- Stiffens the suspension arm of a delivery cart against twist.
- The arm is an upward-open channel of 3 mm mild steel, 60 wide and 44 high. Its top edges may be cut down to suit this part, which must not stand above them.
- Datum: the drive wheel's axle, y running rearward.
- The wheel is clamped under the channel at y = 0 and pushes up with 350 N, 79 mm outboard of the channel's middle: 28 N m.
- The arm's pivot, a 24 mm round tube across the channel, lies at y = 175, its axis 18 mm below the top edges.
- A spring on a 36 mm seat rises out of the channel at y = -60 and must stay free.
- Dirt from the floor reaches it. Need: 400 a year, one for each of two arms.

An open channel is weak in twist. Over the 175 mm from wheel to pivot, 28 N m would turn this one by about 2.7 degrees, and the wheel would lean with it. Closing the top makes a box some 230 times stiffer.

The lid is a flat rectangle of 2 mm mild steel, laser-cut and welded along the channel's edges. Shear in it is only 28,000 / (2 × 2,365 × 2) = 3 MPa, so thickness is a matter of welding, not strength.

It is 60 wide, like the channel, and 230 long. The channel's top edges must be cut down by 2 mm over a length of 230.3 mm, so that it lies flush with them. It starts 25 mm ahead of the axle, 17 mm clear of the spring's seat, and ends 18 mm behind the pivot tube. The whole twisted length is thus boxed. Having no holes or bends, it fits either arm.

The part in CadQuery (millimetres):

```python
"""Rocker lid. Boxes the channel from the wheel to the pivot, against the twist of the overhung wheel.

The origin is the middle of its top face, 90 behind the wheel's axle; y runs rearward."""

import cadquery as cq

THIN = 2
ROCKER_W = 60
ROCKER_LID = 230

result = cq.Workplane("XY").rect(ROCKER_W, ROCKER_LID).extrude(-THIN)
```
